The upper cover of a delivery robot's base closes it from the lower cover up to the body. Datum: the floor under the drive axle; the nose is toward −y.
- Lower cover: 440 × 780 mm, corner radius 116. The seam is 140 mm high behind y = 40 and curves down to 116 at the nose; gap 1 mm.
- The body passes through: at its foot, 163 mm high, it is 396 mm wide, its back at y = 355; it widens upward by 1.2° a side. Its front is a blunt V, 104 mm wide at y = −134 and swept back by 30°.
- A laser scanner, 50 mm across, stands at y = −280 and looks out level at about 195 mm. Nothing may rise above 188.
- M4 screws go down to the deck at (±160, −130) and (±45, −153), through posts bonded under the cover, in which their 7 mm heads seat at 160 mm. Two feet bonded inside its back wall are screwed to the deck at (±45, 350).
- Wiped daily; it must shed water. 120 a year.

A cover nearly 800 mm long, wanted 120 times a year, is a job for vacuum forming: 3 mm ABS from one hollow tool, with 1.2° of draft on the walls. The opening, the holes and the seam's curve are routed afterwards.

The scanner sets the height. The top is 184 mm high at most, 11 below the beam, and falls to 154 at the nose. Sideways it is crowned to a radius of 1,250 mm, so water runs off. A 27 mm radius joins top and wall, which suits the drawn sheet.

Round the scanner a low mound brings the rim of a 68 mm hole to one level, 184 mm. That leaves 9 mm round the scanner. The height keeps out water from behind, where the top falls toward the scanner by 5°: a rim at 181 mm would stand only 0.4 mm above it and let the water in. At 184 mm it stands 3 mm above the top there and 4 below the limit. The body's opening is cut 1.2 mm wider than the body's foot all round; as the body widens upward, 0.8 mm of that is left at the cover's highest point. The 9 mm screw holes let the heads through, so that they can seat deeper down. As drawn they stay open, wells up to 23 mm deep that catch the water; each must be closed with a rubber plug, pressed in above the screw's head.

CAD program (FreeCAD, mm):

```python
"""Base lid."""

import math
import FreeCAD as App
import Part
from FreeCAD import Vector

WALL = 3  # formed ABS
SEAM = 1  # gap between two covers
DRAFT = 1.2  # in hollow tools
BASE_HALF, BASE_END, BASE_R = 220, 390, 116
SEAM_Z, SEAM_NOSE_Z, SEAM_LEVEL_Y = 140, 116, 40  # the base's seam is level at the back and dips to the nose
LID_Z, LID_NOSE_Z, LID_LEVEL_Y, LID_CROWN, LID_EDGE = 184, 154, -170, 1250, 27
LIDAR_Y, LIDAR_HOLE, MOUND_Z, MOUND_SLOPE = -280, 68, 184, 27  # the rim stands 3 above the top behind it, against water
BODY_HALF, BODY_REAR, BODY_R = 215, 372, 70
PANEL_Z0 = 284
WAIST_HIP = 212
WAIST_FOOT = 163
WAIST_IN = 16
NECK_Y, NECK_FLAT, NECK_SWEEP, NECK_R = -134, 52, 30, 40  # the neck's blunt V behind the lidar
LID_SCREW, INNER_LID_SCREW, LID_SCREW_HOLE = (160, -130), (45, -153), 9
LID_POST_Z = 160
Z = Vector(0, 0, 1)
SIDES = (1, -1)


def tan(degrees):
    return math.tan(math.radians(degrees))


def mirrored(points):
    return [(s * x, y, z) for s in SIDES for x, y, z in points]


def holes(d, reach, points):
    """Upright drills, `reach` to each side of the points."""
    return [Part.makeCylinder(d / 2, 2 * reach, Vector(x, y, z - reach), Z) for x, y, z in points]


LID_SCREWS = mirrored([(*LID_SCREW, LID_POST_Z)]) + mirrored([(*INNER_LID_SCREW, LID_POST_Z)])


def bow(level_y, level_z, nose_y, nose_z, inset=0.0):
    """Side outline, down to the floor, of a top that is level at the back and curves down to the nose."""
    drop = level_z - nose_z
    radius = ((level_y - nose_y) ** 2 + drop**2) / (2 * drop)
    reach = level_y + BASE_END + 20
    r = radius - inset
    half_angle = math.asin(reach / r) / 2
    start = Vector(0, level_y, level_z - inset)
    middle = Vector(0, level_y - r * math.sin(half_angle), level_z - radius + r * math.cos(half_angle))
    tip = Vector(0, level_y - reach, level_z - radius + math.sqrt(r**2 - reach**2))
    arc = Part.Arc(start, middle, tip).toShape()
    rest = Part.makePolygon([
        tip,
        Vector(0, tip.y, 0),
        Vector(0, BASE_END + 20, 0),
        Vector(0, BASE_END + 20, level_z - inset),
        start,
    ])
    return Part.Face(Part.Wire([arc] + rest.Edges))


def below_seam(gap):
    side = bow(SEAM_LEVEL_Y, SEAM_Z, -BASE_END, SEAM_NOSE_Z, gap)
    return side.translated(Vector(-300, 0, 0)).extrude(Vector(600, 0, 0))


def rounded_rectangle(half_x, half_y, r, z):
    x, y = half_x - r, half_y - r
    centres = [(x, y), (-x, y), (-x, -y), (x, -y)]
    arcs = [
        Part.makeCircle(r, Vector(cx, cy, z), Z, 90 * i, 90 * (i + 1))
        for i, (cx, cy) in enumerate(centres)
    ]
    edges = []
    for i, arc in enumerate(arcs):
        following = arcs[(i + 1) % 4]
        edges += [arc, Part.makeLine(arc.Vertexes[-1].Point, following.Vertexes[0].Point)]
    return Part.Wire(edges)


def lid_body(inset=0):
    foot = 60
    grow = (SEAM_Z - 10 - foot) * tan(DRAFT) - inset
    shrunk = grow - LID_Z * tan(DRAFT)
    body = Part.makeLoft([
        rounded_rectangle(BASE_HALF + grow, BASE_END + grow, BASE_R + grow, foot),
        rounded_rectangle(BASE_HALF + shrunk, BASE_END + shrunk, BASE_R + shrunk, foot + LID_Z),
    ], True, True)

    crown_centre, crown_axis = Vector(0, 0, LID_Z - LID_CROWN), Vector(0, 1, 0)
    side = bow(LID_LEVEL_Y, LID_Z, -BASE_END, LID_NOSE_Z, inset)
    crown = side.rotated(crown_centre, crown_axis, -15).revolve(crown_centre, crown_axis, 30)
    body = body.common(crown).Solids[0]
    rim_edges = [e for e in body.Edges if e.BoundBox.ZMin > foot + 30 and on_wall(e, inset)]
    body = body.makeFillet(LID_EDGE - inset, rim_edges)

    rim, foot_r = LIDAR_HOLE / 2 - 6, 84  # mound round the lidar
    top = MOUND_Z + 6 * tan(MOUND_SLOPE) - inset * math.hypot(1, tan(MOUND_SLOPE))
    height = (foot_r - rim) * tan(MOUND_SLOPE)
    mound = Part.makeCone(foot_r, rim, height, Vector(0, LIDAR_Y, top - height))
    return body.fuse(mound).removeSplitter()


def on_wall(edge, inset):
    """Whether an edge of the base lies on its upright wall."""
    p = edge.valueAt((edge.FirstParameter + edge.LastParameter) / 2)
    out = math.hypot(max(abs(p.x) - BASE_HALF + BASE_R, 0), max(abs(p.y) - BASE_END + BASE_R, 0))
    return out > BASE_R - inset - 2


def box_block(inset, front, height):
    half = BODY_HALF - inset
    block = Part.makeBox(2 * half, BODY_REAR - inset - front, height, Vector(-half, front, 0))
    rear = [e for e in block.Edges if e.BoundBox.ZLength > 1 and e.CenterOfMass.y > 0]
    return block.makeFillet(BODY_R - inset, rear)


def waist_half(z):
    """Half the body's width at height z, with draft; only its foot is needed here."""
    if z <= WAIST_HIP:
        return BODY_HALF - WAIST_IN - (WAIST_HIP - z) * tan(DRAFT)
    return BODY_HALF - (PANEL_Z0 - z) * tan(DRAFT)


def neck_block(inset, height):
    """All that lies behind the neck's V, seen from above at the body's foot."""
    front, knee = NECK_Y + inset, NECK_FLAT - inset * tan(NECK_SWEEP / 2)
    side = waist_half(WAIST_FOOT) + 0.3 - inset
    shoulder = front + (side - knee) * tan(NECK_SWEEP)
    points = [(knee, front), (side, shoulder), (side + 80, 420), (-side - 80, 420), (-side, shoulder), (-knee, front)]
    outline = Part.makePolygon([Vector(x, y, 0) for x, y in points + points[:1]])
    block = Part.Face(outline).extrude(Vector(0, 0, height))
    corners = [e for e in block.Edges if e.BoundBox.ZLength > 1 and e.CenterOfMass.y < 0]
    return block.makeFillet(NECK_R - inset, corners)


def lid_opening(height):
    """The body stands in this opening, which is 1.2 clear of its foot all round."""
    clear = SEAM + 0.2
    box = box_block(BODY_HALF - waist_half(WAIST_FOOT) - clear, NECK_Y - 20, height)
    return box.common(neck_block(-clear, height))


lid = lid_body().cut(lid_body(WALL))
lid = lid.cut(below_seam(-SEAM / 2))
lid = lid.cut(lid_opening(LID_Z + 10))
for drill in holes(LIDAR_HOLE, 20, [(0, LIDAR_Y, MOUND_Z)]):
    lid = lid.cut(drill)
for drill in holes(LID_SCREW_HOLE, 30, LID_SCREWS):  # open as drawn; each needs a rubber plug
    lid = lid.cut(drill)

result = lid.removeSplitter()
Part.show(result)
```
